- One of two supports on which a robot's removable instrument module stands; 200 a year.
- Datum: middle of its footprint on the base's top, z up.
- Base: M6 nuts under the top sheet at x ±132.
- Module: underside at z 68, clear of a 66 mm high tower between the supports.
- Locating pin: M6 stud, 10 mm long, screwed in from above at x -84.
- Hand knob at x 74, driven from below into the module: M6 x 30 screw, head 26 mm across and 16 mm high. It must come right out by hand.
- Three rubber pads, 26 x 14 x 2 mm, at x -108, 0 and 108, carry the module.
- Load: 550 N down, from half the module and the arm's peak moment.
- Wiped with peroxide.

The knob decides the shape. Screw and head need 30 + 16 = 46 mm below the beam, so the part is a bridge: two 22 mm legs and a 14 mm bar with 54 mm of height beneath.

It is milled from 6061 bar, 31.75 mm wide, wider than the knob's head. Sheet would need a welded box and still have no depth for threads.

Taken as a free beam over 242 mm with all 550 N in the middle, the bar sees 33 N m. Where the pad's pocket leaves 12.3 mm of height that is about 42 MPa, well under the alloy's yield. Inner corners have a 9 mm radius.

- The pad pockets are 1.7 mm deep, so the rubber stands 0.3 mm proud.
- The pin's thread runs through the full 14 mm.
- The M6 screws go down through the legs, their heads sunk 7 mm.

CAD program (build123d, mm):

```python
"""Rail."""

from build123d import *

CLEAR = {2: 2.4, 2.5: 2.9, 3: 3.4, 4: 4.5, 5: 5.5, 6: 6.6, 8: 9, 10: 10.5}
HEAD = {2: 3.8, 2.5: 4.5, 3: 5.5, 4: 7, 5: 8.5, 6: 10, 8: 13, 10: 16}
RAIL_L = 286
RAIL_W = 31.75
RAIL_H = 68
RAIL_LEG = 22
RAIL_BAR = 14
RAIL_SCREW_X = 132
PIN_X = -84
KNOB_X = 74
PAD_X = 108
PAD = (26, 14, 2)
PAD_DEPTH = 1.7
DOWN = (Align.CENTER, Align.CENTER, Align.MAX)
CUT = Mode.SUBTRACT
SIDES = (1, -1)


def outline(points, plane=Plane.XY):
    """A face through (u, v); a third number breaks that corner, a negative one rounds it."""
    flat, path, rounds = [Vector(*p[:2]) for p in points], [], []
    for k, (p, here) in enumerate(zip(points, flat)):
        size = p[2] if len(p) > 2 else 0
        if size > 0:
            path += [here + (flat[n % len(flat)] - here).normalized() * size for n in (k - 1, k + 1)]
        else:
            path.append(here)
            rounds += [(here, -size)] * (size < 0)
    if sum(a.X * b.Y - b.X * a.Y for a, b in zip(path, path[1:] + path[:1])) < 0:
        path.reverse()
    face = Face(Wire.make_polygon(path))
    for here, radius in rounds:
        face = face.fillet_2d(radius, [face.vertices().sort_by_distance(here)[0]])
    return plane * face


def hole(d, depth):
    Cylinder(d / 2, depth, align=DOWN, mode=CUT)


def counterbored(d, depth, head_depth):
    hole(CLEAR[d], depth)
    hole(HEAD[d] + 1, head_depth)


inner = RAIL_L / 2 - RAIL_LEG
with BuildPart() as part:
    extrude(outline([(-RAIL_L / 2, 0), (-inner, 0), (-inner, RAIL_H - RAIL_BAR, -9), (inner, RAIL_H - RAIL_BAR, -9), (inner, 0), (RAIL_L / 2, 0),
                     (RAIL_L / 2, RAIL_H, -2), (-RAIL_L / 2, RAIL_H, -2)], Plane.XZ), RAIL_W / 2, both=True)
    with BuildSketch(Plane.XY.offset(RAIL_H)):
        with GridLocations(PAD_X, 0, 3, 1):
            SlotOverall(PAD[0] + 3, PAD[1] + 3)
    extrude(amount=-PAD_DEPTH, mode=CUT)
    with Locations(*[(side * RAIL_SCREW_X, 0, RAIL_H) for side in SIDES]):
        counterbored(6, RAIL_H, 7)
    with Locations((PIN_X, 0, RAIL_H)):
        hole(6, RAIL_BAR)
    with Locations((KNOB_X, 0, RAIL_H)):
        hole(CLEAR[6], RAIL_BAR)

result = part.part
```
